A thin aluminium plate closes the wiring room under a robot's base, and something must seal it against dust and splashed water. The plate is 1.52 mm thick and 188 mm across, with six ears of 4 mm radius on a 191 mm circle, at 30° and every 60° after that. An M3 screw passes each ear. The face opposite is a machined recess floor round an opening of 172 mm. With the screws set, 1 mm is left between the two. The plate must not bulge between its screws, which are 95.5 mm apart. Expect 5 to 40 °C, and a plate that is taken off and put back over the years. Yearly need: 600.

Between screws 95.5 mm apart, a thin plate can't press hard. Solid rubber would lift it there and open the seal. Closed-cell EPDM foam yields at low pressure and takes up no water, so the ring is cut from 1.5 mm sheet and squeezed by a third, to the 1 mm that is left.

The outside follows the plate, Ø188 with its six ears, so the gasket can be laid on the plate and lined up by eye. The ears carry 3.4 mm holes, and the screws hold the ring in place during assembly. The bore is 176 mm. That gives a sealing ring 6 mm wide, and keeps its inner edge 2 mm back from the 172 opening, so that squeezed foam doesn't hang into the room. One flat cut makes the whole part.

The model, in build123d:

```python
"""Base gasket. Flat ring of closed-cell EPDM foam over the bottom plate, soft enough to stay squeezed between the screws"""

import math
from collections import namedtuple
from build123d import *

class Sizes:
    """A named list of sizes."""

    def __init__(self, **sizes):
        self.__dict__.update(sizes)


SHOULDER_HEIGHT = 216
Thread = namedtuple("Thread", "pitch core clear head key bore")  # bore: the counterbore for a cap screw
METRIC = {
    2: Thread(0.4, 1.6, 2.4, 3.8, 1.5, 4.3), 2.5: Thread(0.45, 2.05, 2.9, 4.5, 2, 5), 3: Thread(0.5, 2.5, 3.4, 5.5, 2.5, 6),
    4: Thread(0.7, 3.3, 4.5, 7, 3, 8), 5: Thread(0.8, 4.2, 5.5, 8.5, 4, 9.5), 6: Thread(1, 5, 6.6, 10, 5, 11),
}
Ring = namedtuple("Ring", "count circle start d length", defaults=(0,))  # screws or pins on a circle, the first at start degrees
LARGE = Sizes(
    name="Large", r=92.5, port_r=92.5, end=116, port=129, wall=8, crotch=20, crown=78, full=1.95, equator=-4, seam=(-40, 147),
    lugs=((78, 33, 42), (28, 68, 7), (-28, 68, -6), (-68, 28, -6)), cover_wall=2.8, cover_screw=(4, 12),
    spigot=140, play=0.08, collar=145, coupling=Ring(24, 140, 3.75, 6, 20), key=7.5, ledge_bore=140, ledge=16, gap_seal=7,
    gear=40, ratio=160, gear_d=170, spline_d=135, flex_d=101.6, race_bore=108, race_split=140, hat_pilot=144, hat_spigot=148,
    spline=8, race=25, hat=55, plate=59, cup=65, seat=73, stack=(74, 98), floor=106,
    output_screws=Ring(16, 122, 0, 6, 40), output_seat=-4, mount_screws=Ring(12, 158, 15, 6, 60), unit_screws=Ring(4, 158, 0, 3, 20),
    output_pin=Ring(1, 122, 11.25, 4, 10), mount_pin=Ring(1, 158, 150, 4, 12), cam_screws=Ring(4, 41, 45, 4, 16),
    tube=(22.225, 2.1), steady=(20, 27, "61704"), shaft_bore=27, nose=32, nose_seal=42, journal=50, bearing_d=65, bearing="61810", washer=(6, 120), shaft_seal=62,
    motor_d=130, air_gap_d=81, turns=6, poles=20, cup_d=137, cup_back_d=130, cup_room=124, motor_nm=5.5, motor_amps=50, motor_lead=4, lead_x=62,
    brake_d=116, brake=17, brake_watts=14, brake_screws=Ring(3, 104, 20, 4, 35), dish=80, web=5,
    rated=586, peak=841, speed=110, core=3.3,
    grams=dict(spline=780, flex=330, cam=620, inner=1340, outer=1560, stator=1400, rotor=500, brake=780, disc=110, bearing=52, steady=6),
)
MEDIUM = Sizes(
    name="Medium", r=80, port_r=80, end=100, port=111, wall=4.5, crotch=18, crown=66, full=1.95, equator=-4, seam=(-33, 125),
    lugs=((57.5, 48.5, 22), (0, 65, -3), (-57, 33, -6)), cover_wall=2.6, cover_screw=(4, 12),
    spigot=116, play=0.08, collar=120, coupling=Ring(16, 116, 3.75, 6, 20), key=7.5, ledge_bore=122, ledge=14, gap_seal=6,
    gear=32, ratio=120, gear_d=142, spline_d=110, flex_d=81.3, race_bore=88, race_split=115, hat_pilot=118, hat_spigot=122,
    spline=7, race=21, hat=45, plate=48.5, cup=53.5, seat=60, stack=(61, 81), floor=88,
    output_screws=Ring(12, 100, 0, 5, 35), output_seat=-5, mount_screws=Ring(12, 132, 15, 5, 50), unit_screws=Ring(4, 132, 0, 3, 16),
    output_pin=Ring(1, 100, 15, 4, 8), mount_pin=Ring(1, 132, 150, 4, 12), cam_screws=Ring(4, 36, 45, 3, 12),
    tube=(22.225, 2.1), steady=(20, 27, "61704"), shaft_bore=24, nose=28, nose_seal=38, journal=45, bearing_d=58, bearing="61809", washer=(6, 170), shaft_seal=55,
    motor_d=115, air_gap_d=81, turns=5, poles=20, cup_d=120, cup_back_d=117, cup_room=111, motor_nm=3.2, motor_amps=36, motor_lead=3.3, lead_x=53.5,
    brake_d=96, brake=14, brake_watts=11, brake_screws=Ring(3, 86, 20, 3, 30), dish=72, web=5,
    rated=281, peak=459, speed=150, core=2.7,
    grams=dict(spline=430, flex=190, cam=320, inner=740, outer=900, stator=830, rotor=460, brake=410, disc=65, bearing=40, steady=6),
)
STUDS = Ring(3, 52, 60, 2.5, 6)
XT60 = Sizes(name="XT60", poles=2, pitch=7.2, width=16, thick=8.2, socket=16, nose=8, mated=30, outlet=3, pin=4.5, amps=60, grams=4)
MR60 = Sizes(name="MR60", poles=3, pitch=6.4, width=21, thick=8.2, socket=16, nose=8, mated=30, outlet=3, pin=3.6, amps=60, grams=5)
HIGH_POWER_BOARD = Sizes(name="High power board", d=102, shift=5, flat=51, centre=18, studs=STUDS._replace(count=1, start=180), bus=XT60, motor=MR60, sockets=dict(
    through=(41, 22), port=(41, -22), motor=(39, 0), loom_through=(-13, -22), loom_port=(-13, 22), brake=(-13, 36), sensor=(6, -43)))
LARGE.power_board = MEDIUM.power_board = HIGH_POWER_BOARD
BASE = Sizes(
    d=245, foot=18.5, waist=55, blend=36, height=SHOULDER_HEIGHT - LARGE.end, room=172, draft=1.5,
    bolts=Ring(4, 222, 45, 13), niche_floor=18, niche_back=95, niche_r=8, niche_mouth=45, spot=22, spot_depth=0.8,
    pin=8.02, pin_depth=12, pin_well=10, slot_extra=3,
    flat=111.5, pad_width=96, pad_top=66, socket_z=38, window=(52, 34), socket_holes=(70, 32),
    pocket_r=(99, 113), pocket_angles=((7, 27), (63, 87.5), (92.5, 117), (153, 173)), pocket_depth=38, pad_pocket_depth=15, pocket_roof=6, pocket_corner=3.5,
    recess=6, plate_d=188, plate=1.52, ear=4, plate_screws=Ring(6, 191, 30, 3, 8), gasket_bore=176, gasket=1.5, squeezed=1,
)


def polar(r, degrees, z=0):
    return r * math.cos(math.radians(degrees)), r * math.sin(math.radians(degrees)), z


def angles(ring):
    return [ring.start + 360 * k / ring.count for k in range(ring.count)]


def spots(ring, z=0, flip=False):
    """The places of a ring at height z; flipped, their z points down."""
    return [Location(polar(ring.circle / 2, a, z), (180 * flip, 0, 0)) for a in angles(ring)]


def plate_outline(play=0):
    """The bottom plate, with an ear at each screw."""
    with BuildSketch() as outline:
        Circle(BASE.plate_d / 2 + play)
        with Locations(*spots(BASE.plate_screws)):
            Circle(BASE.ear + play)
    return outline.sketch


with BuildPart() as gasket:
    extrude(plate_outline(), BASE.gasket)
    Hole(BASE.gasket_bore / 2)
    with Locations(*spots(BASE.plate_screws)):
        Hole(METRIC[BASE.plate_screws.d].clear / 2)

result = gasket.part
```
